A goods bay has a hatch in its floor, over the computer. Rain from wet parcels must not get past it, so I need the seal between the two.

Everything is centred on the opening, which measures 210 × 260 mm with 25 mm corners, in a flat 4 mm plate. The hatch is a flat 3 mm aluminium plate of 240 × 290 mm with 15 mm corners. Four M4 screws at 216 × 266 mm, in threads right through the floor, pull it down, and it should then stand about 2 mm above the floor.

The bay carries 50 kg, and all of it may rest on the hatch. The hatch comes off for service and goes back on the same seal. Make 60 a year; no cutting dies, please.

I cut the seal as one closed ring, so there is no joint at a corner for water to find. Closed-cell foam keeps water out of its own thickness as well. A laser cuts it from sheet straight from the drawing, without a die. The foam must be free of chlorine, plain EPDM for instance: neoprene and PVC foams give off hydrogen chloride under the laser.

Free, the foam is 3 mm thick. Screwed down to 2 mm it is squeezed by a third, which takes up small waves in two flat plates.

Under a 3 mm hatch that holds only near the screws. Along the long sides they stand 266 mm apart, and a foam that takes 0.04 MPa to squeeze by a third bows the hatch up between them. Half the hatch, taken as a strip of 120 × 3 mm on a bed of foam, keeps only about 0.2 mm of the 1 mm squeeze at the middle, too little to trust against water. So I ask the hatch's designer for a plate 5 mm thick, with the same outline and holes, and for M4 × 12 screws, which reach through 5 mm of hatch, 2 mm of foam and 4 mm of floor.

The foam's full push on that strip is 0.04 MPa × 15 mm = 0.6 N/mm. It would bow 120 × 5 mm of aluminium by 5 × 0.6 × 266⁴ / (384 × 70 000 × 1250) = 0.45 mm. The push eases as the hatch rises, so the bow stops at about 0.3 mm, and about 0.7 mm of squeeze remains at the middle.

The ring follows the hatch outside and the opening inside. That gives a band 15 mm wide along the sides, or 0.015 m² in all. Spread over it, 490 N of goods press with about 0.03 MPa.

The four screw holes are 4.5 mm and lie in the corners. There the opening's 25 mm radius leaves more land, so about 12 mm of foam remain between each hole and the opening.

Water on the hatch can still run down the screws and through the floor's threads, and the ring can't stop that. Set the screws in thread locker, which fills the threads, and renew it each time the hatch has been off.

The model, in FreeCAD, draws only the seal, whose shape is the same under the 5 mm hatch:

```python
"""Hatch gasket."""

import FreeCAD as App
import Part
from FreeCAD import Vector

CLEAR = {3: 3.4, 4: 4.5, 5: 5.5, 6: 6.6, 8: 9}  # clearance holes, ISO 273 medium
FOAM_T = 3
HATCH_W = 210
HATCH_L = 260
HATCH_R = 25
HATCH_LAP = 15
HATCH_SCREWS = (216, 266)


def grid(dx, dy, x=0, y=0):
    """The corners of a rectangle about x, y."""
    return [(x + i * dx / 2, y + j * dy / 2) for i in (1, -1) for j in (-1, 1)]


def holes(points, d):
    """Round holes through the foam."""
    return [Part.makeCylinder(d / 2, FOAM_T, Vector(x, y, 0)) for x, y in points]


def rounded_plate(w, l, r):
    """A plate of the foam's thickness about the origin, with round corners."""
    plate = Part.makeBox(w, l, FOAM_T, Vector(-w / 2, -l / 2, 0))
    corners = [e for e in plate.Edges if e.BoundBox.ZLength > FOAM_T / 2]
    return plate.makeFillet(r, corners)


gasket = rounded_plate(HATCH_W + 2 * HATCH_LAP, HATCH_L + 2 * HATCH_LAP, HATCH_LAP)
gasket = gasket.cut(rounded_plate(HATCH_W, HATCH_L, HATCH_R))
gasket = gasket.cut(holes(grid(*HATCH_SCREWS), CLEAR[4]))

result = gasket
Part.show(result)
```
